- The fixed counter-face of a spring-applied brake. A friction disc is squeezed against it with 922 N and passes about 10 N m into it.
- Datum: the face toward the disc, on the shaft axis; angles from the horizontal.
- Three posts, 7 across, end at the datum on an 84 circle at 30°, 150° and 270°. M4 countersunk screws run through them and hold the plate.
- Disc: 76 across, with a square hole whose rounded corners reach radius 26.6.
- A hub 50 across turns in the middle and stands out on both sides of the plate.
- A circuit ring begins 9.2 from the datum; its soldered wire ends stand out 1 toward the plate and begin at 8.2. Leads pass outside radius 50.
- Dry running, closed housing, 3,000 a year.

Apart from its screws this is a plain flat ring, so I laser-cut it from S235 and grind both faces. The disc runs dry on one of them.

The bore of 53 leaves 1.5 round the turning hub. It also ends where the corners of the disc's hole do, so the lining touches a full ring from there out to 76. The outside is 96, which reaches past the posts and stays clear of the leads.

At 4.5 thick the plate takes the countersunk heads flush, in cones 9 across, with about half its thickness left below them. Flush heads matter because solder joints and wire ends face this side, and 3.7 of free space before the wire ends is all that remains. The clamping force leaves through three screws, about 307 N each.

The model, in build123d:

```python
"""Pressure plate."""

import math
from build123d import *

CLEAR = {4: 4.5, 6: 6.6}
BRAKE_D = 96
BRAKE_PCD = 84
BRAKE_TURN = 30
PRESSURE_T = 4.5
PRESSURE_BORE = 53
SUNK_HEAD_D = 9


def polar(radius, angle):
    return radius * math.cos(math.radians(angle)), radius * math.sin(math.radians(angle))


def circle_of(diameter, count, start=0):
    return [polar(diameter / 2, start + 360 * k / count) for k in range(count)]


BRAKE_POINTS = circle_of(BRAKE_PCD, 3, BRAKE_TURN)


def tube(outside, bore, length):
    with BuildPart() as part:
        with BuildSketch():
            Circle(outside / 2)
            Circle(bore / 2, mode=Mode.SUBTRACT)
        extrude(amount=length)
    return part.part


with BuildPart() as plate:
    add(tube(BRAKE_D, PRESSURE_BORE, PRESSURE_T))
    with Locations(*BRAKE_POINTS):
        with Locations((0, 0, PRESSURE_T)):
            CounterSinkHole(CLEAR[4] / 2, SUNK_HEAD_D / 2, counter_sink_angle=90)

result = plate.part
```
